A search robot's pan-tilt camera looks out through a round-headed pod. The pod needs a clear window that keeps dust and knocks off the lens. Fifty are needed a year, and no tool may cost more than 3,000 euros.

All positions are from the centre of the pod's ball, X forward and Z up:
- The pod's wall is a ball of 40 mm inside radius. Its opening takes in everything ahead of X 26.5, between Z −25 and Z +28. The window goes in from inside and needs a margin to be fixed by. The pod parts at Z 0, and its upper shell goes on last and must come off again, so the window is fixed to the lower shell alone.
- The camera turns about X 16, by 50° to each side and 30° up and down. The lens's front corner sweeps a radius of 21.3 mm about that point and must never touch.
- The view must stay free of edges and kinks over the whole range.
- Use: −10 to +50 °C, with occasional blows from rubble.

A flat window would show its edges as the camera turns, so the window follows the pod's ball. Its outer radius is 39.9 mm, which leaves 0.1 mm to the shell for the adhesive.

The lens reaches at most 16 + 21.3 = 37.3 mm from the ball's centre. With a 1.4 mm wall the inside lies at 38.5 mm, so 1.2 mm stays free at the worst angle.

The piece starts at X 23, 3.5 mm behind the opening's edge, and runs 1.5 mm past it above and below. That margin is hidden behind the shell. Below Z 0 it takes the adhesive; above, it takes none, or the window would bond the pod's two shells together. The 0.1 mm gap there would let fine dust in, so once the adhesive has set, the upper margin gets a smear of silicone grease, which fills the gap and still lets the shell come off.

Polycarbonate withstands blows that would crack acrylic. The cap is less than half a ball, so it has no undercut: clear sheet is drawn over a polished ball-shaped former and trimmed. One simple former suits the tooling limit, and an injection mould with optical faces would not.

The model, in CadQuery:

```python
"""Dome."""

import cadquery as cq

POD_R = 42.5
POD_WALL = 2.5
WINDOW_ZS = (-25, 28)
DOME_T = 1.4
DOME_X = 23

DOME_R, DOME_ZS = POD_R - POD_WALL - 0.1, (WINDOW_ZS[0] - 1.5, WINDOW_ZS[1] + 1.5)

window = (
    cq.Workplane("XY", origin=(DOME_X, 0, DOME_ZS[0]))
    .box(POD_R - DOME_X, 2 * POD_R, DOME_ZS[1] - DOME_ZS[0], centered=(False, True, False))
)

# The spheres' seams are turned to -x, clear of the window
dome = (
    cq.Workplane("XY")
    .sphere(DOME_R)
    .cut(cq.Workplane("XY").sphere(DOME_R - DOME_T))
    .rotate((0, 0, 0), (0, 0, 1), 180)
    .intersect(window)
)

result = dome
```
